Three struts steady each lift column of a camera gantry, and this piece joins their upper ends to the post behind the column. From the column's centre, the post is a 15 × 50 bar from 48 to 33 mm behind, and the column is 97 mm wide, with its rear edges rounded to 4 mm, and reaches from 33 mm behind to 35 mm ahead; it is brought up from the front once this piece is in place. The lift's slide then runs up and down past this piece: it is 92 mm wide and starts 37 mm ahead, and from 44 mm ahead its magnet reaches 58 mm to one side. Each strut ends in a rod end (bore 8, ball 12 wide, eye 24) at one common height, pushing or pulling with up to 600 N: one lies 63 mm behind on the centreline and its strut runs straight back, the others lie 21.6 mm ahead and 67.4 mm to each side, and their struts run forwards and outwards at 33°. The post is tapped for this piece in the middle of its narrow sides: M5, 12 mm deep, 8 mm above and below the height of the rod ends. We need 120 a year for indoor use.

Since the column arrives from the front, the collar is a U that is open there. It is milled from a 30 mm thick block of 6061-T6, with the cross holes drilled in a jig.

- **Post:** a pocket 50.05 wide grips the bar, with round reliefs in its corners so the square edges seat. Two M5 screws from each side pull it up. The collar stops 0.5 mm short of the post's front, so the column bears on the post and not on the collar.
- **Column:** the arms pass it 49.5 mm from the centre, 1 mm clear as milled, and some of this goes when the M5 screws are tightened. They close the pocket's play at its front edge, the side swings about the thin wall behind the post, and beside the column's front the arm comes in five times as far. With 0.2 mm of play that would be up to 1 mm, or 1.9 mm if the bar is drawn 0.16 mm under size (h11), and the column would have no room. So the pocket is milled to the measured bar, with at most 0.05 mm of play after anodising: the arms come in by 0.3 mm and keep 0.7 mm. The model shows it for a bar of the full 50 mm; for a narrower one, `POST_W` is set to the measured width.
- **Rear strut:** a fork 12.2 wide with 11.9 mm cheeks, one drilled and one tapped M8. Its floor clears the eye by 1 mm.
- **Front struts:** each arm has a face turned to 33°, so the ball seats squarely. The M8 thread behind it is about 15 mm long; a 25 mm screw uses 13 and stays out of the column's space.

The model, in CadQuery:

```python
"""Collar. The column's centre is at x = y = 0 and +x points ahead; z = 0 is the underside. FRONT and BACK below point along y, to the column's sides."""

import math
import cadquery as cq

FRONT = (0, -1, 0)
BACK = (0, 1, 0)
SIDES = (-1, 1)
CLEAR = {5: 5.5, 8: 9}
LEAD_IN = 0.5
INNER_FOOT = (352, 282)
LEG_ANGLE = 33
FOOT_W = 36
POST_T = 15
POST_W = 50  # the bar as measured: drawn to h11, it may be 0.16 under
POST_PLAY = 0.05  # of the bar in its pocket, at most, after anodising: the screws close it, and the arms swing in five times as far
COLLAR_Z, COLLAR_T, COLLAR_HALF, COLLAR_BACK, COLLAR_BOLT_Z = 670, 30, 60, -76, (7, 23)
COLLAR_REACH, OUTER_PIVOT_X, PIVOT_Z = 394, -63, 685  # reach: in plan, from the foot under a front strut to the strut's upper eye
BALL_W = 12
COLUMN_BACK, COLUMN_FACE, COLUMN_HALF, COVER_T = -31, 35, 46, 2
COVER_PLAY = 0.5
COVER_BACK, COVER_HALF = COLUMN_BACK - COVER_T, COLUMN_HALF + COVER_T
POST_BACK, POST_X = COVER_BACK - POST_T, COVER_BACK - POST_T / 2
LEG_COS, LEG_SIN = math.cos(math.radians(LEG_ANGLE)), math.sin(math.radians(LEG_ANGLE))
INNER_PIVOT = (INNER_FOOT[0] - COLLAR_REACH * LEG_COS, INNER_FOOT[1] - COLLAR_REACH * LEG_SIN)


def outline(*corners):
    """A closed outline; a third number rounds that corner."""
    sketch = cq.Sketch().polygon([corner[:2] for corner in corners + corners[:1]])
    for x, y, *radius in corners:
        if radius:
            corner = cq.selectors.NearestToPointSelector((x, y, 0))
            sketch = sketch.reset().vertices(corner).fillet(radius[0])
    return sketch.reset()


def drill(part, points, way, d, depth):
    """Cuts one kind of hole at each point; way leads into the metal."""
    for point in points:
        part = part.cut(cq.Workplane(cq.Plane(origin=point, normal=way)).circle(d / 2).extrude(depth))
    return part


fork, lug, gap = BALL_W / 2 + 0.1, FOOT_W / 2, COVER_HALF + COVER_PLAY + 1
face = cq.Vector(INNER_PIVOT[0] + BALL_W / 2 * LEG_SIN, INNER_PIVOT[1] - BALL_W / 2 * LEG_COS)  # where a front strut's rod end bears
slant, inward = cq.Vector(LEG_COS, LEG_SIN), cq.Vector(LEG_SIN, -LEG_COS)
tip, root = face + slant * 11, face - slant * ((face.y - COLLAR_HALF + 4) / LEG_SIN)
half = [
    (POST_BACK - 0.1, (POST_W + POST_PLAY) / 2),
    (COVER_BACK - 0.5, (POST_W + POST_PLAY) / 2),
    (COVER_BACK - 0.5, gap, 3.5),
    (COLUMN_FACE + 5, gap),
    (COLUMN_FACE + 5, COLLAR_HALF),
    (tip.x, tip.y, 2),
    (root.x, root.y, 6),
    (COVER_BACK + 10, COLLAR_HALF - 4, 6),
    (COVER_BACK + 2, COLLAR_HALF, 6),
    (POST_BACK - 4, COLLAR_HALF, 5),
    (POST_BACK - 4, lug, 3.5),
    (COLLAR_BACK, lug, 2),
    (COLLAR_BACK, fork),
    (POST_BACK - 2, fork, 3.5),
]
profile = (
    outline(*half, *[(x, -y, *r) for x, y, *r in reversed(half)])
    .push([(POST_BACK + 2, s * (POST_W / 2 - 2)) for s in SIDES])  # corner reliefs for the post
    .circle(3.5, mode="s")
    .reset()
)
collar = cq.Workplane("XY").placeSketch(profile).extrude(COLLAR_T)
collar = collar.faces("|Z").edges().chamfer(LEAD_IN)

z = PIVOT_Z - COLLAR_Z
for s in SIDES:
    collar = drill(collar, [(POST_X, s * COLLAR_HALF, h) for h in COLLAR_BOLT_Z], (0, -s, 0), CLEAR[5], COLLAR_HALF - POST_W / 2)
    collar = drill(collar, [(face.x, s * face.y, z)], (inward.x, s * inward.y, 0), 8, 19)
collar = drill(collar, [(OUTER_PIVOT_X, -lug, z)], BACK, CLEAR[8], lug - fork)
collar = drill(collar, [(OUTER_PIVOT_X, lug, z)], FRONT, 8, lug - fork)

result = collar
```
